Side skirts cover the tracks of a brick-built toy tank. At four points a side the nearest beam lies 8 mm behind the skirt; this piece bridges that gap.

- Datum z = 0 is the grid plane at the beam's outer face, Z outward. The beam lies from −0.1 to −7.9. Its hole is 4.9 mm across, with a 6.2 x 0.8 mm recess at each end.
- The skirt's foot is at z = 8. Its sockets take studs 4.8 mm across and 1.8 mm high.
- Wheel discs 24 mm across turn beside it, their axes at least 16 mm away, out to z = 5.8.
- A child pulls the skirt off by hand. This piece should then stay in the beam.
- Lifting the 330 g tank by its skirts loads fourteen such points.
- Need: 400,000 a year.

The skirt has to let go before the beam does. So the outer end is a plain stud, 4.84 mm across, which only grips by friction. The inner end snaps in: two arms with lips 5.5 mm across catch in the beam's far recess. I estimate 5 to 7 N to pull a skirt off one stud and 16 N to pull the pin out, to be confirmed by test. Lifting the tank asks for only 3.2 / 14 = 0.23 N each.

Between them the collar is drawn out into a post 5.8 mm across. It starts 0.7 mm down in the beam's recess, at z = −0.8, and ends at z = 8, where the skirt seats on its shoulder. Past the wheel discs it has 16 − 12 − 2.9 = 1.1 mm.

A 3.1 mm bore runs right through, which keeps the walls even and lets the arms bend. Acetal gives the spring. Two side cores meet half way along the bore.

CAD program (CadQuery, mm):

```python
"""Long stud pin. A snap-in pin below its collar and a hollow stud above, with the collar drawn out by 8 mm to reach the skirt from the beam."""

import math
import cadquery as cq

PITCH = 8.0
PLAY = 0.1  # each side of an element stands back from the grid
SOCKET = 4.8  # nominal stud: the room between walls and tubes
CLUTCH = 0.04  # the stud is so much larger; it relies on the 0.02 that brick moulds are held to
STUD_D = SOCKET + CLUTCH
STUD_H = 1.8
STUD_EDGE = 0.2
DRAFT = 0.6  # degrees
TAPER = math.tan(math.radians(DRAFT))
RECESS_H = 0.8
PIN_D = 4.85
PAD_D, PAD_L = 5.0, 1.2  # a pad on each arm takes up the play
PIN_BORE = 3.1
COLLAR_D = 5.8
LIP_D, LIP_W, LIP_RAMP, LIP_LAND, LIP_TIP_D = 5.5, 2.4, 0.15, 0.1, 4.8
PIN_SLOT, PIN_WEB = 2.0, 1.1  # the slot between the arms starts so far from z = 0


def turned(*corners):
    """A solid of revolution about Z through corners (diameter, z)."""
    return (
        cq.Workplane("XZ")
        .polyline([(d / 2, z) for d, z in corners])
        .close()
        .revolve(360, (0, 0, 0), (0, 1, 0))
    )


def stud():
    return turned((0, 0), (STUD_D, 0), (STUD_D, STUD_H - STUD_EDGE), (STUD_D - 2 * STUD_EDGE, STUD_H), (0, STUD_H))


def pin_end(reach, shank=PIN_D, pad=(PAD_D, LIP_W), lip=(LIP_D, LIP_RAMP), slot=PIN_SLOT, root=PIN_WEB):
    """A shank from z = 0, split into two arms. Each has a pad (diameter, width), and a lip (diameter, back ramp) that catches in a counterbore."""
    (pad_d, pad_w), (lip_d, ramp), tip = pad, lip, reach - PLAY
    ledge = tip - RECESS_H
    foot, crest = ledge - PAD_L - STUD_EDGE, ledge + ramp
    pads = turned(
        (0, foot), (shank, foot), (pad_d, ledge - PAD_L), (pad_d, ledge), (shank, crest), (0, crest)
    ).intersect(cq.Workplane("XY").box(2 * lip_d, pad_w, 2 * reach))
    lips = turned(
        (0, ledge), (pad_d, ledge), (lip_d, crest), (lip_d, crest + LIP_LAND), (LIP_TIP_D, tip), (0, tip)
    ).intersect(cq.Workplane("XY").box(2 * lip_d, LIP_W, 2 * reach))
    gap = cq.Workplane("XY", origin=(0, 0, root)).box(slot, 2 * lip_d, reach, centered=(True, True, False))
    return (
        turned((0, 0), (shank, 0), (shank, tip - STUD_EDGE), (shank - 2 * STUD_EDGE, tip), (0, tip))
        .union(pads)
        .union(lips)
        .cut(gap)
    )


def pin_bore(d, z0, z1):
    """It is narrowest half way along."""
    return turned((0, z0), (d, z0), (d - TAPER * (z1 - z0), (z0 + z1) / 2), (d, z1), (0, z1))


collar = cq.Workplane("XY", origin=(0, 0, -RECESS_H)).circle(COLLAR_D / 2).extrude(PITCH + RECESS_H)

result = (
    pin_end(PITCH)
    .rotate((0, 0, 0), (1, 0, 0), 180)
    .union(collar)
    .union(stud().translate((0, 0, PITCH)))
    .cut(pin_bore(PIN_BORE, PLAY - PITCH, PITCH + STUD_H))
)
```
